- Turns a pool robot's rear wheel from a toothed belt, under water with some grit.
- Datum: the wheel's boss face, on the axis; distances inboard, mm.
- Belt: HTD 5M, 9 wide, running at 10.7 to 19.7. Its driver has 18 teeth and turns 4.5 times as fast as the wheel must. A shoulder on the driver, at 9.5, stops the belt on the wheel's side.
- Wheel: hub 34 across, standing from 0 to 3; three bosses on radius 27 at 120°, for 3.9 screws driven from inboard.
- Inside it, fixed: an axle flange of radius 21.5 at 19 to 23, with screw heads on it reaching in to 15.8.
- Chassis bosses begin at 23.
- Peak torque 6 N m.
- 60,000 a year.

The speed ratio fixes the teeth: 18 x 4.5 = 81, about 128 mm across. At 6 N m the belt pulls 93 N. Glass-filled PBT keeps its size in water, and with this many grooves moulding is much cheaper than cutting.

The belt runs well inboard of the wheel's face, with the axle's flange in the way. So the pulley is a deep cup: a toothed rim, a web, and a narrower neck that reaches to the wheel. The fixed flange and its screws lie in the hollow. Walls are about 3 mm.

Only the inboard end has a flange, 3 mm high. The teeth can then be drawn off the other way from a plain cavity, and the flange keeps the belt from walking to the chassis. A bore of 34.25 mm on the wheel's hub centres the pulley.

The part in build123d (millimetres):

```python
"""Wheel pulley. z runs outward from its inboard end; the wheel's boss face is at z = 21.7."""

import math
from build123d import *

WALL = 3.0
LEAST_DRAFT = 0.6
BIG_CLEAR = 4.8
WHEEL_X = 165
HUB_D = 34
BELT_PITCH = 5
PITCH_LINE = 0.57
GROOVE_DEEP = 2.2
GROOVE_HALF = 1.62
BIG_PULLEY = 81
PULLEY_X, PULLEY_W, PULLEY_SCREW_R = 146.3, 12.2, 27


def tan(degrees):
    return math.tan(math.radians(degrees))


def polar(r, degrees, about=(0, 0)):
    return about[0] + r * math.cos(math.radians(degrees)), about[1] + r * math.sin(math.radians(degrees))


def outline(corners, grow=0.0):
    """A closed outline through corners (u, v) or (u, v, radius), moved outward by grow."""
    p = [Vector(*c[:2]) for c in corners]
    hand = math.copysign(1, sum(a.X * b.Y - a.Y * b.X for a, b in zip(p, p[1:] + p[:1])))
    ends = []
    for k, c in enumerate(corners):
        a, b = (p[k] - p[k - 1]).normalized(), (p[(k + 1) % len(p)] - p[k]).normalized()
        out = (Vector(a.Y, -a.X) + Vector(b.Y, -b.X)) * (hand / (1 + a.dot(b)))
        tip, turn = p[k] + out * grow, math.atan2(a.cross(b).Z, a.dot(b))
        if len(c) > 2 and c[2]:
            r = max(c[2] + grow * math.copysign(1, turn * hand), 0.2)
            leg = r * math.tan(abs(turn) / 2)
            ends.append((tip - a * leg, tip + (b - a).normalized() * r * (1 / math.cos(turn / 2) - 1), tip + b * leg))
        else:
            ends.append((tip,))
    edges = []
    for here, there in zip(ends, ends[1:] + ends[:1]):
        if len(here) > 1:
            edges.append(Edge.make_three_point_arc(*here))
        if (there[0] - here[-1]).length > 1e-4:
            edges.append(Edge.make_line(here[-1], there[0]))
    return Wire(edges)


def rod(at, d, length, way=(0, 0, 1), draft=0.0):
    """A round pin or hole from at, narrowing by the draft."""
    plane = Plane(at, z_dir=way)
    if not draft:
        return Solid.make_cylinder(d / 2, length, plane)
    return Solid.make_cone(d / 2, d / 2 - length * tan(draft), length, plane)


def turned(profile):
    """A profile (r, z) revolved about z."""
    return Solid.revolve(Face(Plane.XZ * outline(profile)), 360, Axis.Z)


def groove_ring(teeth, grow=0.0):
    """The round grooves of an HTD 5M pulley, with rounded teeth between them."""
    r, edges = pulley_r(teeth) + grow, []
    flank = r - 0.5
    half = math.degrees((GROOVE_HALF - grow) / flank)
    for k in range(teeth):
        mid = 360 * k / teeth
        edges += [Edge.make_three_point_arc(polar(flank, mid - half), polar(r - GROOVE_DEEP, mid), polar(flank, mid + half)),
                  Edge.make_three_point_arc(polar(flank, mid + half), polar(r, mid + 180 / teeth), polar(flank, mid + 360 / teeth - half))]
    return Wire(edges)


def pulley_r(teeth):
    return teeth * BELT_PITCH / (2 * math.pi) - PITCH_LINE


def toothed(ring, z0, z1, grow):
    """Teeth from z0 to z1, thinning by the least draft."""
    return Solid.make_loft([Pos(0, 0, z0) * ring(grow), Pos(0, 0, z1) * ring(grow - abs(z1 - z0) * tan(LEAST_DRAFT))], ruled=True)


PULLEY_SCREWS = [polar(PULLEY_SCREW_R, 120 * k) for k in range(3)]

r, face = pulley_r(BIG_PULLEY), WHEEL_X + WALL - PULLEY_X
with BuildPart() as pulley:
    add(toothed(lambda grow: groove_ring(BIG_PULLEY, grow), 1.5, PULLEY_W, 0.04))
    add(turned([(0, 0), (r + 3, 0), (r + 3, 1), (r, 1.5), (r - 3, 1.5), (40, PULLEY_W - 1), (37, PULLEY_W), (35.5, face, 2), (0, face)]))
    add(turned([(0, 0), (r - 4.6, 0), (r - 4.8, PULLEY_W - 2.8, 1.5), (34.6, PULLEY_W - 2.8, 3), (33, face - WALL, 1), (0, face - WALL)]), mode=Mode.SUBTRACT)
    add([rod((0, 0, 0), HUB_D + 0.25, 30)] + [rod((u, v, 0), BIG_CLEAR, 30) for u, v in PULLEY_SCREWS], mode=Mode.SUBTRACT)

result = pulley.part
```
